- Shelf between the two bays of a mobile robot, 400 a year. Datum: centre between the wheels, x to the rear, mm.
- Posts below, M5: (-185.5, ±71.5), (92, ±90.5), (-50.5, -76.5). Posts above, M5: (-172.5, ±97.5), (180, ±100.5); these bring down 147 N of payload.
- Rear axle's hangers underneath, M4: (103, ±23), (186, ±23), pushing up with 108 N together.
- The axle's swing ends where a bracket strikes the underside at x 156, y ±118.6.
- Battery lies flat on top, x 36.5 to 175.5, y ±73.5; its guard takes M4 at (43.5 and 168.5, ±83). Its leads drop at (24, -70).
- Fuse and two clips underneath, M4: (102, -61), (41, -57.9), (-72, -72).
- Scanner, M3: (-90 ±21, ±21). Camera, M3: (-161, ±30).
- Button, 22 mm: (117, -89). Charging socket, 8 mm: (-95, -76.5).
- Plugs on a board below, centred on (-16, -26), are joined after assembly.

The battery must lie flat, yet a hanger, the fuse and a clip fasten beneath it. No screw head can sit there. Those places get 4 mm holes for self-clinching studs, set from above and flush with the sheet. The rear hanger at x 186 is clear of the battery and takes ordinary screws.

The plate is 1.9 mm 6061-T6, laser-cut, brushed and anodised. It is 238.2 mm wide at the rear, so its edge at y 119.1 just covers the point where the axle's bracket strikes. That overlap is only 0.5 mm, so the width matters.

An 82 x 110 mm window lets a hand through to the plugs below. The battery leads get a 28 x 13 mm slot with round ends. Its edges are bare, so the leads must be held clear of them.

The part in CadQuery (millimetres):

```python
"""Middle deck, drawn with its underside on z = 0; MIDDLE_Z is the height of that face above the floor."""

import cadquery as cq

M3_CLEAR, M4_CLEAR, M5_CLEAR = 3.4, 4.5, 5.5


def both_sides(*points):
    """Each point and its twin across the centre line."""
    return [(x, side * y) for x, y in points for side in (-1, 1)]


def corners(centre, dx, dy):
    return [(centre[0] + i * dx / 2, centre[1] + j * dy / 2) for i in (-1, 1) for j in (-1, 1)]


DECK_T = 1.9  # stock sheet nearest to 2
LOWER_POST_L = 60
BOTTOM_Z = 25.3
BAY_Z = BOTTOM_Z + DECK_T
MIDDLE_Z = BAY_Z + LOWER_POST_L
DECK_FRONT = -196
DECK_REAR = DECK_FRONT + 386.5
DECK_HALF = 238.2 / 2
WAIST_HALF = 88
DECK_CORNER_R, WINDOW_R = 3, 1
DECK_OUTLINE = [(DECK_FRONT, WAIST_HALF, DECK_CORNER_R), (-173, DECK_HALF, DECK_CORNER_R), (-128, DECK_HALF, DECK_CORNER_R), (-101.5, WAIST_HALF, DECK_CORNER_R),
                (63, WAIST_HALF, DECK_CORNER_R), (104, DECK_HALF, DECK_CORNER_R), (DECK_REAR, DECK_HALF, 10)]
MIDDLE_WINDOW = ((-12, 0), 82, 110)
UPPER_POSTS = both_sides((-172.5, 97.5), (180, 100.5))
WAIST_POST = (-50.5, -76.5)
LOWER_POSTS = [*both_sides((-185.5, 71.5), (92, 90.5)), WAIST_POST]
LEAD_SLOT = ((24, -70), 28, 13)
ROCKER_FRONT, ROCKER_REAR = 108, 181
HANGER_T = 7
HANGER_SCREW_Y = 23
HANGER_GAP = 1.5
HANGER_STUDS = both_sides((ROCKER_FRONT - HANGER_GAP - HANGER_T / 2, HANGER_SCREW_Y))
HANGER_SCREWS = both_sides((ROCKER_REAR + HANGER_GAP + HANGER_T / 2, HANGER_SCREW_Y))
PACK_X = 106
COVER_SCREWS = corners((PACK_X, 0), 125, 166)
LIDAR_X = -90
LIDAR_HOLE_PITCH = 42
LIDAR_POSTS = corners((LIDAR_X, 0), LIDAR_HOLE_PITCH, LIDAR_HOLE_PITCH)
CAMERA_SCREWS = both_sides((-161, 30))
BUTTON_AT = (117, -89)
BUTTON_HOLE = 22.2
SOCKET_AT = (-95, -76.5)
SOCKET_D = 8
FUSE_AT = (102, -50)
FUSE_TAB_Y = -11
FUSE_STUD = (FUSE_AT[0], FUSE_AT[1] + FUSE_TAB_Y)
XT60_PITCH = 7.2
CLIP_T = 1.2
CLIP_REACH = 8
LEAD_CLIP_D = 7  # this one holds the pack's leads off the edges of their slot
PACK_PLUG_AT = (71, FUSE_AT[1] + XT60_PITCH / 2, MIDDLE_Z - CLIP_T - LEAD_CLIP_D / 2)
CHARGE_FUSE_D = 10
CHARGE_FUSE_AT = (-65, -59, MIDDLE_Z - CLIP_T - CHARGE_FUSE_D / 2)
CLIPS = [((41, PACK_PLUG_AT[1]), LEAD_CLIP_D), ((-72, CHARGE_FUSE_AT[1]), CHARGE_FUSE_D)]
CLIP_STUDS = [(x, y - d / 2 - CLIP_REACH) for (x, y), d in CLIPS]
SENSOR_HOLE_D = 23
STUD_HOLE_D = 4  # for M4 self-clinching studs
MIDDLE_HOLES = {
    M5_CLEAR: [*UPPER_POSTS, *LOWER_POSTS, (WAIST_POST[0], -WAIST_POST[1]), (-185.5, 0), *both_sides((-136, 99))],
    M4_CLEAR: [*COVER_SCREWS, *HANGER_SCREWS],
    STUD_HOLE_D: [*HANGER_STUDS, FUSE_STUD, *CLIP_STUDS],
    M3_CLEAR: [*LIDAR_POSTS, *CAMERA_SCREWS, *both_sides((-116, 48), (-97, 40), (-82, 41), (-97, 58), (-82, 58), (-59, 20), (-59, 34), (4, 61), (-35, 61))],
    SOCKET_D + 0.2: both_sides(SOCKET_AT),
    13: [(BUTTON_AT[0], -BUTTON_AT[1])],
    BUTTON_HOLE: [BUTTON_AT],
    SENSOR_HOLE_D: [(LIDAR_X, 0), (71, 0), (141, -4)],
    28: [(66, 42), *both_sides((141, 45))],  # under the pack
}


def deck_plate(half_outline, holes, windows, slot=None):
    points = [(x, -y, r) for x, y, r in half_outline] + half_outline[::-1]
    deck = cq.Workplane("XY").polyline([(x, y) for x, y, _ in points]).close().extrude(DECK_T)
    for x, y, r in points:
        deck = deck.edges(cq.selectors.NearestToPointSelector((x, y, DECK_T / 2))).fillet(r)
    for centre, *size in windows:
        window = cq.Workplane("XY").box(*size, DECK_T, centered=(True, True, False)).edges("|Z").fillet(WINDOW_R)
        deck = deck.cut(window.translate((*centre, 0)))
    if slot:
        deck = deck.pushPoints([slot[0]]).slot2D(*slot[1:]).cutBlind(DECK_T)
    for d, places in holes.items():
        deck = deck.pushPoints(places).circle(d / 2).cutBlind(DECK_T)
    return deck


result = deck_plate(DECK_OUTLINE, MIDDLE_HOLES, [MIDDLE_WINDOW], LEAD_SLOT)
```
